A red status light runs along each flank of the robot, in the slot between its lower skirt and the deck. We need the cover that spreads the light and brings it out to where people see it.

Measure out from the chassis wall, up from the floor, and along from the wheel axle. The LED strip is 500 mm long, stuck to the wall at height 180, and 2.5 mm thick. The wall is 4 mm steel, may be tapped, and is flat for 290 mm each way. The skirt's top is at 172, the deck's underside at 222.

A safety scanner looks along the slot at height 194: beyond 5 mm from the wall, keep that plane clear. Its head begins 305 mm from the axle at one end. Skirt screws 76 mm out need a 10 mm wide passage for a key. Indoor use, wiped with disinfectant. 600 a year.

The section is the same all along, so this is an extrusion in translucent polycarbonate, 2 mm thick, sawn to 600 mm and drilled. PC takes knocks from shoes and mops.

From a lip on the wall, a hood slopes down from 188 to 180 mm as it goes out, then turns down to 173, 1 mm above the skirt. The strip lies under the hood. Only the 2 mm lip and its screw heads cross the scanner's plane at 194, within the 5 mm allowed.

The hood is 68 mm deep. That brings the glow well out into the slot and still leaves 3 mm to the key's passage at 71.

Lengthwise it runs 270 mm from the axle towards the scanner, which leaves 35 mm to the head, and 330 mm the other way. Three M3 screws at 200 mm spacing hold the lip, at height 195, where a driver reaches them above the hood.

The model, in build123d:

```python
"""Side diffuser."""

from build123d import *

SIDES = (1, -1)  # the two faces of the sheet
LEFT = (1, 0, 0)  # here along the wall, away from the scanner
CLEAR = {3: 3.4, 4: 4.5, 5: 5.5, 6: 6.6, 8: 9, 10: 11}  # ISO 273, medium
SKIRT_Z1 = 172
LIGHT_Z = 180
SIDE_LIP_Z = 195
SIDE_LIGHT = ((-270, 330), 68, (-200, 0, 200), SIDE_LIP_Z)


def pegs(points, d, z0, z1, plane=Plane.XY, mode=Mode.ADD):
    with BuildSketch(plane.offset(z0)) as circles:
        with Locations(*points):
            Circle(d / 2)
    extrude(circles.sketch, amount=z1 - z0, dir=plane.z_dir, mode=mode)


def holes(points, d, z0, z1, plane=Plane.XY):
    pegs(points, d, z0, z1, plane, Mode.SUBTRACT)


def folded(path, t, r, plane):
    """The section of bent sheet: path is its middle line, r the inside radius."""
    points = [Vector(*p) for p in path]
    ways = [(b - a).normalized() for a, b in zip(points, points[1:])]
    normals = [Vector(-w.Y, w.X) for w in ways]
    mitres = [normals[0], *((a + b) / (1 + a.dot(b)) for a, b in zip(normals, normals[1:])), normals[-1]]
    skins = {side: [p + m * (side * t / 2) for p, m in zip(points, mitres)] for side in SIDES}
    with BuildSketch(plane) as section:
        Polygon(*skins[-1], *skins[1][::-1], align=None)
        for k in range(1, len(points) - 1):
            for side in SIDES:
                inside = side * ways[k - 1].cross(ways[k]).Z > 0
                fillet(section.vertices().sort_by_distance(skins[side][k])[0], r if inside else r + t)
    return section.sketch


def diffuser_section(depth, lip_z):
    """Out from the wall, and up: a hood over the LEDs, with its screw lip above it or under the skirt."""
    if lip_z > LIGHT_Z:
        path = [(1, lip_z + 5), (1, LIGHT_Z + 8), (depth - 1, LIGHT_Z), (depth - 1, SKIRT_Z1 + 1)]
    else:
        path = [(1, lip_z - 4), (1, SKIRT_Z1 + 2), (depth - 1, SKIRT_Z1 + 2), (depth - 1, LIGHT_Z + 3), (0.3, LIGHT_Z + 6)]
    return folded(path, 2, 1, Plane.YZ)


def diffuser(ends, depth, screws, lip_z):
    with BuildPart() as part:
        extrude(Pos(ends[0], 0, 0) * diffuser_section(depth, lip_z), amount=ends[1] - ends[0], dir=LEFT)
        holes([(x, lip_z) for x in screws], CLEAR[3], -3, 1, Plane.XZ)
    return part.part


result = diffuser(*SIDE_LIGHT)
```
